Design the sprung bolt that locks a dispenser's filling link to the collar on its piston rod. Pressing it frees the rod for service.

All depths run forward from the link's rear face, on the bolt's axis.

- Link: 2 mm thick, window 4.9 mm wide and 3 mm high.
- Collar: begins 2.05 mm deep. Its duct narrows to 4.6 x 3.1 mm at 7.7 mm, then opens sideways into a chamber 3 mm high with its floor at 11 mm.
- Spring: 2 mm outside, 9 mm free length, about 1.2 N/mm, seated at 11.6 mm.
- The bolt must not fall out of the collar when the link is off.
- The user presses it with a pointed tool, from behind.
- On refitting, the collar rises in front of the link and the bolt must retract by itself. The link's lower edge has a ramp 1.7 mm high, which leaves a flat land 0.4 mm thick at the rear. A slot 3 mm wide and 2.9 mm high splits this edge in the middle.
- Load: 30 N up or down between link and collar.
- 4 to 40 °C, ethanol wiping. We need 10,000 a year.

Filling pulls the link up with as much as 30 N, and the bolt carries this in shear. Its section of 4.4 x 2.8 mm sees 30/12.3 = 2.4 MPa, so the size follows from the window and duct and not from strength. I mould it in acetal, which slides well in the duct and makes good snap prongs.

The body is 4 mm long and ends 0.1 mm inside the link's rear face, so in filling nearly the whole thickness of the link bears on it.

Two prongs reach forward on either side of the spring, 2.8 mm apart. Their barbs catch behind the duct and keep the bolt in the collar. Their tips meet the chamber's floor after 2.1 mm of travel. By then the bolt's end is 0.2 mm clear of the link, so pressing to the stop always unlocks it.

The upper rear edge has a 0.5 mm chamfer. A square edge would strike the link's 0.4 mm land on refitting. The chamfer brings the contact onto the ramp, which pushes the bolt in. The bolt must stay wider than the link's 3 mm slot: it rides on 0.7 mm at either side of it.

CAD program (build123d, mm):

```python
"""Locking tab. Z = 0 is the body's front face, 4.1 mm deep; Z points to the rear and X up."""

from build123d import *

PLAY = 0.2
TAB_W = 4.5
TAB_H = 3
TAB_X = 9.9
TAB_TRAVEL = 2.1
ANVIL_X = 3
LUG_X = 6.3
LINK_X = 12
LINK_T = 2
UP = (Align.CENTER, Align.CENTER, Align.MIN)


def prism(plane, points, half, taper=0):
    """An outline drawn out to both sides of its plane."""
    with BuildPart() as solid:
        with BuildSketch():
            Polygon(*points, align=None)
        extrude(amount=half, taper=taper)
        mirror(about=Plane.XY)
    return plane * solid.part


def both(solid):
    """A feature and its twin on the other side."""
    return [solid, solid.mirror(Plane.XZ)]


def hooks(span, width, grip, thick=0.8, lead=0.9):
    """Two snap hooks under z = 0, for a hole that is span wide in Y."""
    y = span / 2 - 0.05
    return both(prism(Plane.YZ, [(y - thick, 0), (y - thick, -grip - lead), (y - 0.2, -grip - lead), (y + 0.4, -grip), (y, -grip), (y, 0)], width / 2))


with BuildPart() as tab:
    Box(TAB_H - PLAY, TAB_W - 0.1, LINK_X + LINK_T - TAB_X - 0.1, align=UP)
    chamfer(tab.edges().group_by(Axis.Z)[-1].sort_by(Axis.X)[-1], 0.5)
    add(hooks(TAB_W, TAB_H - PLAY, TAB_X - LUG_X, lead=LUG_X - ANVIL_X - TAB_TRAVEL))

result = tab.part
```
